Under a toy quadcopter, one cover holds the battery and a downward camera. Datum: floor, midway between the rotors, nose −y; mm.
- Frame underside z 16.5; 1.7 x 5 screws at (±12.1, −33.2), (±17.4, 48.3); locating holes 1.75 at (±15.7, 2).
- Battery: 28 wide, z 2.7 to 16.3, slides in from the rear and stops at y −24.5; its tail is at 53.5. Lower +x edge bevelled 2.4.
- Battery catches: x ±15.3, rear faces y 46, z 13.6 to 15. Fingers pinch the battery's sides behind y 42, below z 12.5.
- Power plug: 6.4 x 6 at (5.2, −27.75), down to z 11.4; needs backing in front.
- Camera: 7 x 7 x 3.2 at (−3.8, −31.6), lens 4.4.
- Feet: 6 across, 1.5 high, at (±9.5, −19), (±9.5, 34).
- In a drop the battery pushes forward with 34 N.
- 100,000 a year.

The battery sets the shape: a tub with 1 mm walls, moulded in ABS, with its underside at z 1.5 for the feet. It leaves the battery about 0.4 mm at each side and 0.2 mm underneath. A wedge along the lower +x corner matches the bevel, so a reversed battery will not enter.

Two 1 mm ribs stop the battery's front. They bear over about 11 mm of height each, so 34 N presses them with 1.5 MPa, sparing the plug.

The tub ends near y 40 to leave the battery's sides free for fingers. Only two arms above z 13 run on to the rear screws. Each has a pocket that holds a catch with 0.25 mm of play.

In front, a shallower chin carries the camera in a pocket over a 4.7 mm hole, and a rib backs the plug. The open rear edge leans 3 degrees, because the mould's halves shut on each other there.

CAD program (CadQuery, mm):

```python
"""Belly cover."""

import math
import cadquery as cq

RING_BOTTOM = 16.5
THIN = 1.0
DRAFT, SHUT_OFF = 1.5, 3  # edges at which the mould's halves shut on each other lean further
BOSS_D = 3.6
CLEAR_D = 1.9
FOOT_H = 1.5
BELLY_HALF, BELLY_Y, CHIN_Y, CHIN_Z = 15.4, (-26.3, 40), -37, 8.8
CHIN_SCREW, EAR_SCREW, EAR_T, BELLY_PEG = (12.1, -33.2), (17.4, 48.3), 1.2, (15.7, 2)
KEEPER_X, KEEPER_Y, KEEPER_Z = (14.6, 16.6), (36, 50), 13  # two arms run on behind the bay to the ears, and keep the battery's catches
PACK_STOP_X = 11.4
FLOW_AT, FLOW = (-3.8, -31.6), (7, 7, 3.2)
PLUG_X = 5.2
PLUG_Y = -27.75
PLUG_BODY = (6.4, 6)
BLADE_Z = 13.4
PACK_HALF = 14
PACK_Y = (-24.5, 53.5)
PACK_Z = (2.7, 16.3)
PACK_KEY, PACK_PLAY = 2.4, 0.2  # one lower edge is bevelled, so that the pack goes in one way only
CATCH_X = 15.3
CATCH_Y = 46
CATCH_PLAY = 0.25


def lean(height, angle=DRAFT):
    return height * math.tan(math.radians(angle))


def both(spots):
    """The spots on the +x side, and their twins on the -x side."""
    return [(side * x, y) for x, y in spots for side in (1, -1)]


def post(x, y, z0, z1, d, draft=1.0):
    """A round boss or core pin: d across at z0, drafted toward z1."""
    height = abs(z1 - z0)
    return cq.Solid.makeCone(
        d / 2, d / 2 - lean(height, draft), height, cq.Vector(x, y, z0), cq.Vector(0, 0, z1 - z0)
    )


def block(x, y, z0, z1, size, r=0.0, draft=1.0):
    """A pad or pocket with corner radius r: size across at z0, drafted toward z1."""
    height = abs(z1 - z0)
    slope = lean(height, draft)
    base = cq.Sketch().rect(*size)
    end = cq.Sketch().rect(size[0] - 2 * slope, size[1] - 2 * slope)
    if r:
        base = base.vertices().fillet(r)
        end = end.vertices().fillet(r - slope)
    plane = cq.Plane((x, y, z0), (1, 0, 0), (0, 0, z1 - z0))
    return cq.Workplane(plane).placeSketch(base, end.moved(cq.Location((0, 0, height)))).loft()


def prism(points, plane, start, end):
    """An outline on a plane, drawn out along its normal."""
    return cq.Workplane(plane).workplane(offset=start).polyline(points).close().extrude(end - start)


def belly_body(inset=0.0):
    """The battery bay and the chin; with an inset, the room inside, open to the rear."""
    front, rear = BELLY_Y[0] + inset, BELLY_Y[1] + 8
    width = 2 * (BELLY_HALF - inset)
    tub = (
        block(0, (front + rear) / 2, RING_BOTTOM, FOOT_H + inset, (width, rear - front), 2 - inset)
        .faces("<Z").edges().fillet(1.6 - inset)
    )
    chin = (
        block(0, CHIN_Y + inset + 8, RING_BOTTOM, CHIN_Z + inset, (width, 16), 2 - inset)
        .faces("<Z").edges().fillet(1.6 - inset)
    )
    return tub.union(chin)


def belly_end():
    """Cuts the bay open at its rear; the cut leans back toward the rim."""
    foot, top = [(BELLY_Y[1] + lean(z - KEEPER_Z, SHUT_OFF), z) for z in (0, RING_BOTTOM + 3)]
    return prism([foot, top, (BELLY_Y[1] + 15, RING_BOTTOM + 3), (BELLY_Y[1] + 15, 0)], "YZ", -20, 20)


def key_corner(leg, end):
    """The wedge along the pack's lower left edge, from the front of the bay to y = end."""
    x, z = PACK_HALF - lean(PACK_Z[1] - THIN - PACK_Z[0], 1), PACK_Z[0]
    return prism([(x - leg - 1, z - 1), (x + 1, z - 1), (x + 1, z + leg + 1)], "XZ", -end, -BELLY_Y[0])


def belly_hollow():
    hollow = belly_body(THIN)
    for x, y in both([CHIN_SCREW]):
        hollow = hollow.cut(post(x, y, RING_BOTTOM + 1, CHIN_Z, BOSS_D + 1.7, -1))
        hollow = hollow.cut(block(x, y - 1.7, RING_BOTTOM + 1, CHIN_Z, (BOSS_D + 1.5, 3.4), 0, -1))
    # Pocket of the flow camera, and a rib that backs the battery plug
    back = PLUG_Y - PLUG_BODY[1] / 2 - 0.05
    hollow = (
        hollow
        .cut(block(*FLOW_AT, CHIN_Z, CHIN_Z + THIN + 1.6, tuple(size + 2.2 for size in FLOW[:2])))
        .union(block(*FLOW_AT, CHIN_Z + THIN, CHIN_Z + 3, tuple(size + 0.1 for size in FLOW[:2]), 0, -3))
        .union(cq.Workplane(obj=post(*FLOW_AT, CHIN_Z + 1.5, CHIN_Z - 0.5, 4.7)))
        .cut(block(PLUG_X - 1.2, (CHIN_Y + back) / 2, CHIN_Z, BLADE_Z + 1, (1.1, back - CHIN_Y)))
    )
    # Two ribs from the screw bosses stop the pack's case before its socket meets the plug
    for x, y in both([(PACK_STOP_X, (CHIN_SCREW[1] + PACK_Y[0]) / 2)]):
        hollow = hollow.cut(block(x, y, PACK_Z[1] - THIN, FOOT_H, (1, PACK_Y[0] - CHIN_SCREW[1]), 0, -0.6))
    return hollow.cut(key_corner(PACK_KEY - PACK_PLAY * math.sqrt(2), BELLY_Y[1] + 1))


def keeper():
    """The arm on the +x side with its ear, and the pocket in which a catch of the battery lies."""
    (inner, outer), (front, rear) = KEEPER_X, KEEPER_Y
    return (
        block((inner + outer) / 2, (front + rear) / 2, RING_BOTTOM, KEEPER_Z, (outer - inner, rear - front), 0.6)
        .union(block(EAR_SCREW[0] - 0.2, EAR_SCREW[1], RING_BOTTOM, RING_BOTTOM - EAR_T, (4.8, 4.4), 2, 2))
        .cut(block(CATCH_X + PACK_PLAY - 1, CATCH_Y + CATCH_PLAY - 2.2, RING_BOTTOM - EAR_T, KEEPER_Z - 1, (2, 4.4), 0, -1))
    )


def make_belly_cover():
    belly = belly_body()
    for x, y in both([BELLY_PEG]):
        belly = belly.union(cq.Workplane(obj=post(x, y, RING_BOTTOM, RING_BOTTOM - EAR_T, 2.6, 2)))
        belly = belly.union(cq.Workplane(obj=post(x, y, RING_BOTTOM, RING_BOTTOM + 0.9, 1.55, 6)))
    belly = belly.cut(belly_hollow()).cut(belly_end())
    arm = keeper()
    belly = belly.union(arm).union(arm.mirror("YZ"))
    for x, y in both([CHIN_SCREW, EAR_SCREW]):
        belly = belly.cut(post(x, y, CHIN_Z - 1, RING_BOTTOM - EAR_T, BOSS_D + 0.1))
        belly = belly.cut(post(x, y, RING_BOTTOM + 0.5, RING_BOTTOM - 2, CLEAR_D + 0.1))
    return belly


result = make_belly_cover()
```
